After each run of a benchtop freeze dryer, 4 litres of ice melt in its pot, and this pipe leads the water to a hand valve at the front. From the centre of the pot's floor, inside, the pipe fills a 12.8 mm hole through the 1.5 mm floor, and the valve's socket, 12.8 mm across and 10 mm deep, opens rearward 130 mm left, 196 mm forward and 72.5 mm down; foam surrounds the pot to 26.5 mm down, and the deck lies 96.5 mm down. The pipe stands under full vacuum while the pot is near -55 °C and the valve at room temperature, later carries water at up to 50 °C and 70% ethanol through to the valve's 8 mm seat, and is made 200 times a year.

Water has to run out by its own weight, so the shape follows the fall available. The pipe starts flush with the inside of the floor, where it forms no rim to hold water back, and drops 58.5 mm. It then slopes down another 14 mm over the 212 mm to the valve's line. Only the last 38 mm is level, to enter the socket squarely, and a little water may stay there.

It is 316 stainless tube, 12.7 × 1.2 mm, draw bent and welded at both ends. The 10.3 mm bore is wider than the valve's 8 mm seat, so the pipe does not throttle the flow. Vacuum causes only 0.101 × 12.7 / (2 × 1.2) = 0.5 MPa.

Little heat creeps along it to the pot: 15 W/mK × 43 mm² / 300 mm × 80 K is about 0.2 W. Both bends have a 26 mm radius, about twice the diameter.

The part in CadQuery (millimetres):

```python
"""Drain pipe."""

import cadquery as cq

THICK = 2
PANEL_FRONT = -3
PANEL_BACK = PANEL_FRONT + THICK
PORT_Z = 51
VALVE_X = -130
POT_Y, FLANGE_TOP = 252, 332
FLANGE_T = 14
SEAT_DEEP = 1.5
FLANGE_UNDER = FLANGE_TOP - FLANGE_T
POT_H = 196
POT_FLOOR = FLANGE_UNDER + SEAT_DEEP - POT_H
HALF_INCH = (12.7, 1.2, 26)
SOCKET = 10
BODY_L = 57
PIPE_END = PANEL_BACK + BODY_L - SOCKET
DRAIN_RUN = [(0, POT_Y, POT_FLOOR), (0, POT_Y, PORT_Z + 14), (VALVE_X, 84, PORT_Z), (VALVE_X, PIPE_END, PORT_Z)]


def tube(run, d, wall, radius):
    """A bent tube, solid if it has no wall, with its origin at the first point of its run."""
    points = [cq.Vector(*p) - cq.Vector(*run[0]) for p in run]
    path = cq.Wire.makePolygon(points).fillet(radius)
    profile = cq.Workplane(cq.Plane((0, 0, 0), normal=points[1])).circle(d / 2)
    if wall:
        profile = profile.circle(d / 2 - wall)
    return profile.sweep(cq.Workplane(obj=path), transition="transformed")


result = tube(DRAIN_RUN, *HALF_INCH)
```
